The processor of a ball-shaped camera gives off 0.7 W and needs a larger surface in the air that rises behind the camera head.

Take as datum the top of the main board, midway between two of its 2 mm screws, which stand 11.5 mm to each side. The chip is 10 by 10 mm and 0.9 mm high, centred 4 mm in front. On it lies a silicone pad of the same area, 1.5 mm thick, 2 W/mK, to be squeezed by 0.3 mm.

Room: a cable socket ends 14.6 mm in front. Beside the screws, connectors begin 16 mm from the middle, from 3 mm in front of the screw line backward. Everything must stay inside a sphere of 46.1 mm radius, centred 34 mm in front and 13.7 mm below, because the head's skirt swings there.

The room may be at 35 °C. Yearly need: 50,000.

One strip of 0.8 mm aluminium can be plate, feet and fin at once, and a progressive die makes it at this volume. 5052-H32 takes bends of one thickness inner radius.

The plate is 11 mm wide and covers the chip. It lies 0.9 + 1.5 − 0.3 = 2.1 mm above the board, which sets the pad's squeeze. Two joggled feet step down to the board's own screws and end 14.8 mm out, short of the connectors.

In front of the connectors the plate widens to 48 mm and turns up into a fin 19.5 mm high. Its upper corners are cut off by 7 mm; square ones would reach 48 mm from the sphere's centre.

The piece has about 14 cm² a side. At 10 W/m²K, 0.7 W warms it 0.7 / (0.0028 × 10) = 25 K above the air around it. The pad adds 4 K. Black anodising helps it radiate.

CAD program (OpenSCAD, mm):

```openscad
// Heat spreader. Its origin is on the underside of the raised plate, midway between the screws and 2.1 mm above the brief's datum. Its wing turns up into a fin, in the air that rises to the outlets.

$fn = 96;

CLEAR = 2.3;
CHIP_H = 0.9;
PAD_T = 1.5;
PAD_SQUEEZE = 0.3;
SPREADER_T = 0.8;
SPREADER_BEND = 45;
SPREADER_W = 11;
SPREADER_FOOT = 6.6;
SPREADER_SPAN = [-12, 6];
SPREADER_WING = [48, 6.5];
SPREADER_NECK = 0.4;
SPREADER_CORNER = 0.8;
FIN_H = 19.5;
FIN_BEVEL = 7;
SPREADER_RISE = CHIP_H + PAD_T - PAD_SQUEEZE;
eps = 0.01;

// Length of the slope between a foot's two bends, and how far out the joggle reaches
mid = 1.5 * SPREADER_T;
slope = (SPREADER_RISE - 2 * mid * (1 - cos(SPREADER_BEND))) / sin(SPREADER_BEND);
run = 2 * mid * sin(SPREADER_BEND) + slope * cos(SPREADER_BEND);

start = SPREADER_W / 2 + SPREADER_NECK;
screw = 11.5;
end = screw + SPREADER_FOOT / 2;
front = SPREADER_SPAN[0];
rear = SPREADER_SPAN[1];
bend = 2 * SPREADER_T;

function arc(centre, r, from, to) =
    let (n = ceil(abs(to - from) * $fn / 360))
    [for (i = [0:n]) let (a = from + (to - from) * i / n) centre + r * [cos(a), sin(a)]];

// Each foot: down through two bends of one thickness' radius
module foot_profile() {
    upper = [start, -SPREADER_T];
    lower = [start + run, 2 * SPREADER_T - SPREADER_RISE];
    across = 90 - SPREADER_BEND;
    polygon(concat(
        [[0, SPREADER_T]],
        arc(upper, 2 * SPREADER_T, 90, across),
        arc(lower, SPREADER_T, 180 + across, 270),
        [[end + eps, SPREADER_T - SPREADER_RISE], [end + eps, -SPREADER_RISE]],
        arc(lower, 2 * SPREADER_T, 270, 180 + across),
        arc(upper, SPREADER_T, across, 90),
        [[0, 0]]
    ));
}

module foot_plan() {
    difference() {
        hull() {
            translate([-eps, -SPREADER_FOOT / 2])
                square([1, SPREADER_FOOT]);
            for (side = [-1, 1])
                translate([end - SPREADER_CORNER, side * (SPREADER_FOOT / 2 - SPREADER_CORNER)])
                    circle(SPREADER_CORNER);
        }
        translate([screw, 0])
            circle(d = CLEAR);
    }
}

module foot() {
    intersection() {
        rotate([90, 0, 0])
            linear_extrude(SPREADER_FOOT + 2 * eps, center = true)
                foot_profile();
        translate([0, 0, -SPREADER_RISE - 1])
            linear_extrude(SPREADER_RISE + SPREADER_T + 2)
                foot_plan();
    }
}

module plate() {
    linear_extrude(SPREADER_T)
        offset(r = -SPREADER_CORNER) offset(delta = SPREADER_CORNER)
            union() {
                translate([-SPREADER_W / 2, front + bend])
                    square([SPREADER_W, rear - front - bend]);
                translate([-SPREADER_WING[0] / 2, front + bend])
                    square([SPREADER_WING[0], SPREADER_WING[1] - bend]);
            }
}

module fin() {
    centre = [front + bend, bend];
    lap = front + bend + SPREADER_T;
    difference() {
        rotate([90, 0, 90])
            linear_extrude(SPREADER_WING[0], center = true)
                polygon(concat(
                    [[lap, 0]],
                    arc(centre, bend, 270, 180),
                    [[front, FIN_H], [front + SPREADER_T, FIN_H]],
                    arc(centre, bend - SPREADER_T, 180, 270),
                    [[lap, SPREADER_T]]
                ));
        // clear of the head's skirt
        for (side = [-1, 1])
            translate([side * SPREADER_WING[0] / 2, front + SPREADER_T / 2, FIN_H])
                rotate([0, side * 45, 0])
                    cube([3 * FIN_BEVEL, SPREADER_T + 1, FIN_BEVEL * sqrt(2)], center = true);
    }
}

union() {
    for (side = [0, 1])
        mirror([side, 0, 0])
            foot();
    plate();
    fin();
}
```
